We need the left suspension arm of a mobile robot: drive wheel at the rear, caster at the front, pivot between.

Datum: x forward from the axle, y from the centreline, z from the ground.
- Axle: x 0, z 60, in two bearings 47 x 12 mm, 8 mm apart, the first 11 mm outboard of the gearbox.
- Gearbox: face at y 204, pilot 50 x 3, four M5 on a circle of 70.
- Pivot: x 175, z 66, two flanged bushes, 26 outside, 16 long with 3 mm flanges, between shoulders at y 200.8 and 242.2. Swing 2.5° each way.
- Caster pad: top at z 108, two M8 at x 290 and 330, y 221.5.
- Spring: x 85, 26 across, 70 free, its upper seat's face at z 131. It must go in slack and be preloaded from below.
- Frame above: z 134. Two buffers under it, 25 across and 6 thick, at x 51 and 299, y 221.5, stop the swing on the arm's top. An M10 jack screw at x 245 presses on the top to lift the wheel.

Loads: wheel 1,170 N up and 340 N along the floor; caster 1.0 kN at x 335, y 192. 200 a year.

Bearings, gearbox and pivot must stay parallel, so I mill the arm from one block of 6061-T6. A casting would need the same boring, plus a pattern for 200 pieces.

The body is 35 mm thick, which with two bush flanges leaves 0.4 mm of end play between the shoulders. The bearing pair needs 43 mm, so a 58 mm boss stands 10 mm out. The bore is open toward the gearbox and ends in a lip outside; pilot and seats are cut from one side. The pilot's recess is 3.5 mm deep, because at 3 mm, just the pilot's height, the pilot can bottom and hold the gearbox off its face.

A 40 mm wide notch takes the spring. It goes down to z 58, deep enough for the slack spring and both seats. An M10 thread under it takes the preload screw. The 35 x 30 mm left there carries 1,170 x 0.085 + 340 x 0.043 = 114 N m, or 30 MPa beside the thread.

The nose over the caster is 14 mm thick. Reversing puts 1,000 N x 67 mm = 67 N m on it, or 59 MPa, and the caster's sideways offset adds 17 MPa of torsion. One 30 mm hole ahead of the pivot saves weight.

CAD program (CadQuery, mm):

```python
"""Mirrored carrier, the left arm. Its origin is on the axle at the gearbox's face (the brief's x 0, y 204, z 60); -x is forward, y up and z outboard. It is drawn as the right arm, with +x forward, and mirrored at the end."""

import cadquery as cq

FRONT_CASTER_X = 310
CASTER_H = 100
CASTER_PAD_T = 8
PAD_SCREW_X = 20
WHEEL_D = 120
AXLE_Z = WHEEL_D / 2
DRIVE_Y = 204
FLANGE_PCD = 70
PILOT_D = 50
PILOT_H = 3
PILOT_RECESS = PILOT_H + 0.5  # deeper than the pilot, so that the gearbox seats on its face
BEARING_OD = 47
BEARING_W = 12
BEARING_LIP_D = 41
SPACER_L = 8
CARRIER_HUB, CARRIER_T, BOSS_D, BOSS_H, CARRIER_R, GEARBOX_SCREW_Z = 32, 35, 58, 10, 9, 26
BEARING_LEVELS = (PILOT_H + SPACER_L, PILOT_H + 2 * SPACER_L + BEARING_W)
JOURNAL_TOP = BEARING_LEVELS[1] + BEARING_W
PIVOT_X = 175
PIVOT_Z = 66
HEEL_X, KNEE_X, NOSE_X, CARRIER_TOP = 180, 260, 345, 122
CARRIER_WINDOWS = [((208, 30), 30)]
PIVOT_BUSH_D = 26
ROCKER_Y = DRIVE_Y + CARRIER_T / 2
BRIDGE_Z = 134
SPRING_AT = (85, ROCKER_Y)
SPRING_FREE = 70
SPRING_SEAT_T = 3
PRELOAD_SCREW_D = 10
NOTCH_W, NOTCH_Z = 40, BRIDGE_Z - 2 * SPRING_SEAT_T - SPRING_FREE  # with the screw backed off, the spring stands free in the rocker's notch
CLEAR = {3: 3.4, 4: 4.5, 5: 5.5, 6: 6.6, 8: 9}
SUNK_D = 9.5
LEAD_IN = 0.5


def rims(*which):
    """A filter for the circular edges with these (diameter, z)."""
    return lambda e: any(abs(2 * e.radius() - d) < 0.003 and abs(e.Center().z - z) < 0.003 for d, z in which)


NOSE_LOW, NOSE_HIGH, UNDER_NOTCH = CASTER_H + CASTER_PAD_T - AXLE_Z, CARRIER_TOP - AXLE_Z, NOTCH_Z - AXLE_Z + CARRIER_HUB
NOSE_SCREWS, CARRIER_PIVOT = [FRONT_CASTER_X - PAD_SCREW_X, FRONT_CASTER_X + PAD_SCREW_X], (PIVOT_X, PIVOT_Z - AXLE_Z)


def carrier_blank():
    notch = (
        cq.Workplane("XY", origin=(SPRING_AT[0], NOSE_HIGH, 0))
        .box(NOTCH_W, 2 * (CARRIER_TOP - NOTCH_Z), CARRIER_T, centered=(True, True, False))
        .edges("|Z")
        .fillet(CARRIER_R)
    )
    return (
        cq.Workplane("XY")
        .polyline([(-CARRIER_HUB, -CARRIER_HUB), (HEEL_X, -CARRIER_HUB), (KNEE_X, NOSE_LOW), (NOSE_X, NOSE_LOW), (NOSE_X, NOSE_HIGH), (-CARRIER_HUB, NOSE_HIGH)])
        .close()
        .extrude(CARRIER_T)
        .edges("|Z and (not (<X or >X))")
        .fillet(2 * CARRIER_R)
        .edges("|Z and <X")
        .fillet(CARRIER_R)
        .cut(notch)
    )


def make_carrier():
    """The right rocker: it holds the axle's bearings, the gearmotor and the spring, swings on its pivot, and ends in a nose over the front caster."""
    carrier = (
        carrier_blank()
        .union(cq.Workplane("XY", origin=(0, 0, CARRIER_T)).circle(BOSS_D / 2).extrude(BOSS_H))
        .cut(cq.Workplane("XY").circle(PILOT_D / 2).extrude(PILOT_RECESS))
        .cut(cq.Workplane("XY").circle(BEARING_OD / 2).extrude(JOURNAL_TOP))
        .cut(cq.Workplane("XY").circle(BEARING_LIP_D / 2).extrude(CARRIER_T + BOSS_H))
        .cut(cq.Workplane("XY").pushPoints([CARRIER_PIVOT]).circle(PIVOT_BUSH_D / 2).extrude(CARRIER_T))
        .edges("%CIRCLE")
        .filter(rims((PILOT_D, 0), (BEARING_OD, PILOT_RECESS), (PIVOT_BUSH_D, 0), (PIVOT_BUSH_D, CARRIER_T)))
        .chamfer(LEAD_IN)
    )
    for at, d in CARRIER_WINDOWS:
        carrier = carrier.cut(cq.Workplane("XY").pushPoints([at]).circle(d / 2).extrude(CARRIER_T))

    flange_holes = cq.Workplane("XY").polarArray(FLANGE_PCD / 2, 45, 360, 4).circle(CLEAR[5] / 2).extrude(CARRIER_T)
    flange_sinks = (
        cq.Workplane("XY", origin=(0, 0, GEARBOX_SCREW_Z))
        .polarArray(FLANGE_PCD / 2, 45, 360, 4)
        .circle(SUNK_D / 2)
        .extrude(CARRIER_T - GEARBOX_SCREW_Z)
    )
    nose_holes = (
        cq.Workplane("XZ", origin=(0, NOSE_LOW, 0))
        .pushPoints([(x, CARRIER_T / 2) for x in NOSE_SCREWS])
        .circle(8 / 2)
        .extrude(-(NOSE_HIGH - NOSE_LOW))
    )
    preload_hole = (
        cq.Workplane("XZ", origin=(0, -CARRIER_HUB, 0))
        .pushPoints([(SPRING_AT[0], CARRIER_T / 2)])
        .circle(PRELOAD_SCREW_D / 2)
        .extrude(-UNDER_NOTCH)
    )
    return carrier.cut(flange_holes).cut(flange_sinks).cut(nose_holes).cut(preload_hole)


result = make_carrier().mirror("YZ")
```
